A filter is clamped by a hand lever behind a cabinet door. If the lever isn't locked, the door must refuse to shut. This part, fixed inside the door, does that. Datum: the lever's axis, square to the door.

- The lever carries a ball knob, 25 mm across, on a radius of 90 mm.
- With the door shut, the ball's centre lies 27 mm behind the door's inner face and its tip 14.5 mm behind it.
- Locked, the lever points left, seen from the front. It opens through 180°, over the top, to the right.
- The door must be blocked from 25° of lever travel to the end, and free when the lever is locked.
- A latch turns on the right; stay within 105 mm of the axis.
- The door is 2 mm painted steel. A person may push it with 100 N at its latch edge, which puts up to 390 N on the ball.
- 1,200 a year.

Since the knob moves on a circle, a wall on the same circle meets it wherever the wall reaches. The fence is a strip of 2 mm DC01, rolled to a mean radius of 90 mm and welded by its edge to the door. Separate stops would leave gaps between them.

The arc covers 164°. It begins 22° from the locked position; the ball's own half width is 8° at this radius, so contact starts at 14° of travel. It ends 6° beyond the fully open position, so the knob is still caught squarely there.

The need at 25° of travel sets the other end. There the strip reaches 3°, or 4.7 mm, past the ball's centre, so it bears on the crown and a push doesn't turn the lever back. An arc that begins 30° from the locked position stops 5°, or 7.9 mm, short of the ball's centre and meets the flank 39° off the crown. Of the 380 N there, some 200 N push the lever sideways even with friction of 0.2, so it turns back to 22° and the door shuts on an unlocked lever. With the longer arc the locked ball still has 22 mm of room. Nearer the locked position the strip's end does meet the flank, and a push can turn the lever back to 14° and shut the door; the brief asks for a block only from 25°.

The strip stands 28 mm off the door. That reaches 1 mm past the ball's centre, so with the lever open the door stops 13.5 mm short of shut, which anyone can see.

A laser-cut strip, about 258 mm long, needs no tool of its own. At 91 mm outside radius it clears the latch, and it shares the door's coat.

The model, in OpenSCAD:

```openscad
// Lever fence, about the lever's axis. z = 0 is the door's inner face; seen from the front, +x is right and +y up.
// The arc starts on +x here; it is fitted turned 6 degrees clockwise, seen from the front.

$fn = 360;

WALL = 2;  // the strip's thickness
LEVER_L = 90;
FENCE_DEPTH = 28;
FENCE_WRAP = 164;  // leaves 22 degrees to the locked lever

module fence() {
    rotate_extrude(angle = FENCE_WRAP)
        translate([LEVER_L - WALL / 2, -FENCE_DEPTH])
            square([WALL, FENCE_DEPTH]);
}

fence();
```
